Protect one plug of a data cable on its way to the customer; 100,000 are needed a year. The datum is the flat shoulder from which the plug's nose projects.

- Nose: nickel-plated metal, 21 x 6.6 mm, 32 mm long, with contacts at its open tip.
- On the nose's lower face, starting at the shoulder, is a pad 1 mm high, 9.3 mm long and up to 15 mm wide.
- Two M3 screw tips project up to 6 mm past the shoulder. Facing the nose's tip, with the pad down, one lies 9.9 mm to the right of the nose's centre and 6.7 mm up, the other the same distances to the left and down. They need shielding from knocks.
- It must stay on in a bag, pull off by hand, and not scratch the plating.

Soft LDPE will not mark the plating and gives enough to grip it. The cap is injection moulded and pulled along its length, with 0.5° of draft, so the tool needs no side movement.

The inside clears the nose by 0.4 mm a side at the mouth. Only four ribs touch, two on each broad face. They are 0.2 mm tight where they start and about 0.3 mm at the far end. They begin about 18 mm in with a round lead, so the cap slides on easily before it grips.

The end wall is 1.25 mm thick and the cavity 31.25 mm deep. The nose meets the end while the mouth is still 0.75 mm off the shoulder.

A notch 15 mm wide and 9.4 mm long passes the pad. Two ears, 9 mm long, stand on the diagonal. Their 3.4 mm channels are 7.75 mm deep, enough for the screw tips, and are open on the inner side away from the nose.

The part in CadQuery (millimetres):

```python
"""Dust cap."""

from math import radians, sqrt, tan
import cadquery as cq

NOSE_W = 21
NOSE_H = 6.6
THUMB_Y = 9.9
THUMB_Z = 6.7
BORE_D = 3.4
CAP_W, CAP_H, CAP_L, CAP_R, CAP_DRAFT = 24.6, 9.6, 32.5, 1.2, 0.5
CAP_NOTCH_W, CAP_NOTCH_L, EAR_W, EAR_H, EAR_L = 15, 9.4, 4.6, 9.2, 9
CAP_WALL, CAP_PLAY, CAP_RIB_R, CAP_RIB_Y, CAP_GRIP = 1.25, 0.4, 0.6, 5.5, 0.2


def rounded(width, height, radius):
    return cq.Sketch().rect(width, height).vertices().fillet(radius)


def cap_outside():
    """The cap stands on its mouth, with an ear for each thumb screw."""
    cap = (
        cq.Workplane("XY")
        .placeSketch(rounded(CAP_W, CAP_H, CAP_R))
        .extrude(CAP_L, taper=CAP_DRAFT)
        .faces(">Z")
        .edges()
        .fillet(0.8)
    )
    ear = (
        cq.Workplane("XY", origin=((CAP_W - EAR_W) / 2, EAR_H / 2, 0))
        .placeSketch(rounded(EAR_W, EAR_H, 0.6))
        .extrude(EAR_L, taper=CAP_DRAFT)
    )
    for turn in (0, 180):
        cap = cap.union(ear.rotate((0, 0, 0), (0, 0, 1), turn))
    return cap


room = (
    cq.Workplane("XY")
    .placeSketch(rounded(NOSE_W + 2 * CAP_PLAY, NOSE_H + 2 * CAP_PLAY, 0.7))
    .extrude(CAP_L - CAP_WALL, taper=CAP_DRAFT)
    .faces(">Z")
    .edges()
    .fillet(0.3)
)
# Four tapered ribs with a round lead-in grip the nose by 0.2 to 0.3 a side
rib = (
    cq.Workplane("XZ")
    .moveTo(0, -CAP_RIB_R)
    .threePointArc((CAP_RIB_R * sqrt(0.5), -CAP_RIB_R * sqrt(0.5)), (CAP_RIB_R, 0))
    .lineTo(CAP_RIB_R + CAP_L * tan(radians(CAP_DRAFT)), CAP_L)
    .lineTo(0, CAP_L)
    .close()
    .revolve(360, (0, 0, 0), (0, 1, 0))
)
for x in (-CAP_RIB_Y, CAP_RIB_Y):
    for y in (-NOSE_H / 2 - CAP_RIB_R + CAP_GRIP, NOSE_H / 2 + CAP_RIB_R - CAP_GRIP):
        room = room.cut(rib.translate((x, y, 2 * CAP_NOTCH_L)))

notch = (  # notch for the key pad
    cq.Workplane("XY", origin=(0, -CAP_H / 2, 0))
    .rect(CAP_NOTCH_W, CAP_H - 2 * CAP_WALL)
    .extrude(CAP_NOTCH_L, taper=CAP_DRAFT)
)
channel = (
    cq.Workplane("XY", origin=(THUMB_Y, THUMB_Z, 0))
    .moveTo(0, BORE_D / 2)
    .lineTo(0, EAR_W - 0.8)
    .lineTo(-EAR_W, EAR_W - 0.8)
    .lineTo(-EAR_W, -0.8)
    .lineTo(-sqrt((BORE_D / 2) ** 2 - 0.8**2), -0.8)
    .threePointArc((BORE_D / 2, 0), (0, BORE_D / 2))
    .close()
    .extrude(EAR_L - CAP_WALL, taper=CAP_DRAFT)
)

cap = cap_outside().cut(room).cut(notch)
for turn in (0, 180):  # channels over the screw tips
    cap = cap.cut(channel.rotate((0, 0, 0), (0, 0, 1), turn))

result = cap
```
